Design the shaft that joins a prosthetic forearm to its driven elbow hub. The hub grips it over the middle 20 mm and has journals of 15 mm outside diameter, which must keep a sound wall; two side straps, each 3 mm thick, sit with their inner faces 28 mm either side of the middle, and a 5.5 mm thick cover, with a slot 9.85 mm wide and 1.5 mm deep across its inner face, closes each end and must turn with the shaft. The far cover's screw must also draw together covers, straps, hub, and the sleeves and bearings between them. It carries 30 N m from hub to straps, half to each side, must come out by hand at a clinic, and must always go back at the same angle because the hub holds the end stops; 500 a year, and the bores will follow your profile.

Torque has to pass through three parts that slide off by hand, so I choose a hexagon: it needs no keys or pins. At 9.78 mm across flats, 15 N m gives about 15,000 / (0.188 × 9.78³) = 85 MPa in torsion, or about 90 with the deeper flat, which is low for quenched and tempered 42CrMo4. The corners stay near 11.3 mm, inside the 15 mm journals.

Drawn hexagon bar of 10 mm already has the form. It is sawn and faced, and the flats are ground to slide with 0.02 mm of play in bores of 9.8 mm. One flat lies 0.3 mm deeper, so hub and straps fit at one angle only.

The shaft is 64.8 mm long, so each end stands about 1.4 mm beyond its strap and can key a cover. The floors of the two slots lie 2 × (28 + 3 + 1.5) = 65 mm apart; with the near cover tight on the shaft, 0.2 mm stays free under the far one, so its screw draws the whole stack together. Both ends are tapped M3, 8 mm deep, for the cover screws. Each flat has a 0.3 mm bevel at both ends, so that the shaft finds bores with only 0.02 mm of play by hand. A turned chamfer that takes 0.45 mm off the corners would end at 10.4 mm diameter, outside the flats, and leave their end edges square. The bevels lie beyond the straps, and 1.3 - 0.3 = 1 mm of full flat still keys the far cover.

The model, in CadQuery:

```python
"""Elbow shaft. The near pivot cover is screwed tight on it as its head; with the far screw out, it is pulled by hand."""

import math
import cadquery as cq

PITCH = {2: 0.4, 2.5: 0.45, 3: 0.5}
TAP_ROOM = 3
END_THREAD = 8
STRAP_IN = 28
STRAP_T = 3
HEX, HEX_PLAY, MASTER_FLAT = 9.8, 0.02, 0.3  # elbow shaft, across flats: ground from bar of 10, it slides into hub and straps; one flat lies deeper, and clocks them
COVER_SLOT = (9.85, 1.5)


def blind(d, depth, pilot, deeper):
    """A hole down from z = 0, over its pilot hole and the drill's point."""
    floor = -depth - deeper
    return (
        cq.Workplane("XZ")
        .polyline([
            (0, 0.5), (d / 2, 0.5), (d / 2, -depth),
            (pilot / 2, -depth), (pilot / 2, floor), (0, floor - 0.3 * pilot),
        ])
        .close()
        .revolve(360, (0, 0), (0, 1))
    )


def tapped(d, depth):
    return blind(d, depth, d - PITCH[d], TAP_ROOM * PITCH[d])


def hex_prism(length, play=0):
    """The elbow shaft's, with the master flat toward +Y."""
    master_flat = (
        cq.Workplane("XY")
        .box(2 * HEX, HEX, 3 * length, centered=(True, False, True))
        .translate((0, (HEX - play) / 2 - MASTER_FLAT, 0))
    )
    return (
        cq.Workplane("XY")
        .polygon(6, (HEX - play) / math.cos(math.pi / 6))
        .extrude(length, both=True)
        .cut(master_flat)
    )


STRAP_OUT = STRAP_IN + STRAP_T
SHAFT_SHORT, SHAFT_CHAMFER = 0.2, 0.3  # of the far cover, so that its screw draws covers, straps, sleeves, bearings and hub together
SHAFT_END = STRAP_OUT + COVER_SLOT[1] - SHAFT_SHORT / 2

end_hole = tapped(3, END_THREAD).translate((0, 0, SHAFT_END))

shaft = (
    hex_prism(SHAFT_END, HEX_PLAY)
    .faces("<Z or >Z")
    .edges()
    .chamfer(SHAFT_CHAMFER)  # on every flat, as a lead into the bores
    .cut(end_hole)
    .cut(end_hole.mirror("XY"))
)

result = shaft
```
